In each pole of a 100 A breaker, this conductor joins the trip coil to the load terminal. Positions are from the axis of the trip unit's dashpot, with x sideways and y toward the supply end.

- Terminal: a steel cage, 12 mm wide inside and 11 mm long, centred at y = −26.7. Its screw presses on the conductor with about 2.6 kN.
- Coil lead: flattened to 8.8 mm wide × 6.5 mm long, brazed on the front face around (4.7, −11.4). It slants 15° from the y direction, with its free end toward the screw.
- Fixing: one M4 screw from behind at (−3.5, −12.5), through a steel shelf on which the part lies.
- Dashpot sleeve: 10.1 mm diameter at the origin, not to be touched.
- The armature's steel tail, x = −8 to −4.5, needs a resting stop at y = 13.4. It must not cling there magnetically.
- Pocket: 18.8 mm wide.
- 200,000 a year.

One flat stamping of 3 mm copper does all of this, silver-plated for the terminal joint.

- The tongue is 11.4 mm wide, which leaves 0.3 mm on each side in the cage. It is the narrowest section on the current's way: 11.4 × 3 = 34 mm², or 2.9 A/mm² at 100 A.
- Behind it the strap widens to 18.4 mm, so that the brazed lead and the screw lie side by side.
- The M4 thread is tapped in a collar drawn 1 mm out of the face. That gives 4 mm of thread in 3 mm of soft copper. The collar is only 6 mm across, because the slanting lead's near corner lies 3.24 mm from the screw's axis: a 7 mm collar would overlap the lead by 0.26 mm, and the lead could not lie flat for brazing. At 6 mm there is a gap of 0.24 mm, and a wall of 1 mm round the thread.
- The main body stops 0.35 mm short of the dashpot sleeve. A finger 3.8 mm wide runs on past it, with the same gap, and its end is the armature's stop. Copper is not magnetic, so the tail lets go cleanly, and no separate stop is needed.

The model, in FreeCAD:

```python
"""Load strap. Its finger is the armature's back stop: the tail would cling to a steel one.

Here y is measured from the middle of the breaker's length, with the dashpot's axis at y = -40, and z from the breaker's back.
"""

import FreeCAD as App
import Part
from FreeCAD import Vector

LENGTH = 150
END = LENGTH / 2
SEAM = 47
STRAP_T, STRAP_W, TONGUE_W, LAP_W = 3, 16, 11.4, 18.4
STRAP_Z, STRAP_END, STRAP_COLLAR, LAP_Y = 22.5, 73, 1, -59.5
STRAP_COLLAR_D = 6  # clears the coil's brazed lead
COLLAR_L = 11
COLLAR_Y = 66.7
LOAD_SCREW = (-3.5, -52.5)
POT_Y = -40
COIL_SLEEVE = (10.1, 9.1)
TAIL_Y = -26.6


def oblong(xs, ys, start, end):
    return Part.makeBox(xs[1] - xs[0], ys[1] - ys[0], end - start, Vector(xs[0], ys[0], start))


def about(middle, half):
    return middle - half, middle + half


def tap(shape, centre, collar_d, z, high):
    """An M4 thread, lengthened by a collar drawn out of the strip's face at z."""
    collar = Part.makeCylinder(collar_d / 2, high, Vector(*centre, z))
    hole = Part.makeCylinder(4 / 2, SEAM, Vector(*centre, 0))
    return shape.fuse(collar).cut(hole)


def cut_tongue(shape):
    """Narrows a strap's end to pass through the terminal's cage, whose length and place are COLLAR_L and COLLAR_Y."""
    ys = (-END, -(COLLAR_Y - COLLAR_L / 2 - 0.1))
    for xs in ((-STRAP_W, -TONGUE_W / 2), (TONGUE_W / 2, STRAP_W)):
        shape = shape.cut(oblong(xs, ys, 0, SEAM))
    return shape


clear = COIL_SLEEVE[0] / 2 + 0.35
end, lap, finger = [
    oblong(xs, ys, STRAP_Z, STRAP_Z + STRAP_T)
    for xs, ys in (
        (about(0, STRAP_W / 2), (-STRAP_END, LAP_Y)),
        (about(0, LAP_W / 2), (LAP_Y, POT_Y - clear)),
        ((-LAP_W / 2, -clear), (LAP_Y, TAIL_Y)),
    )
]
strap = end.multiFuse([lap, finger]).removeSplitter()
strap = cut_tongue(strap)
strap = tap(strap, LOAD_SCREW, STRAP_COLLAR_D, STRAP_Z + STRAP_T, STRAP_COLLAR)

result = strap.removeSplitter()
Part.show(result)
```
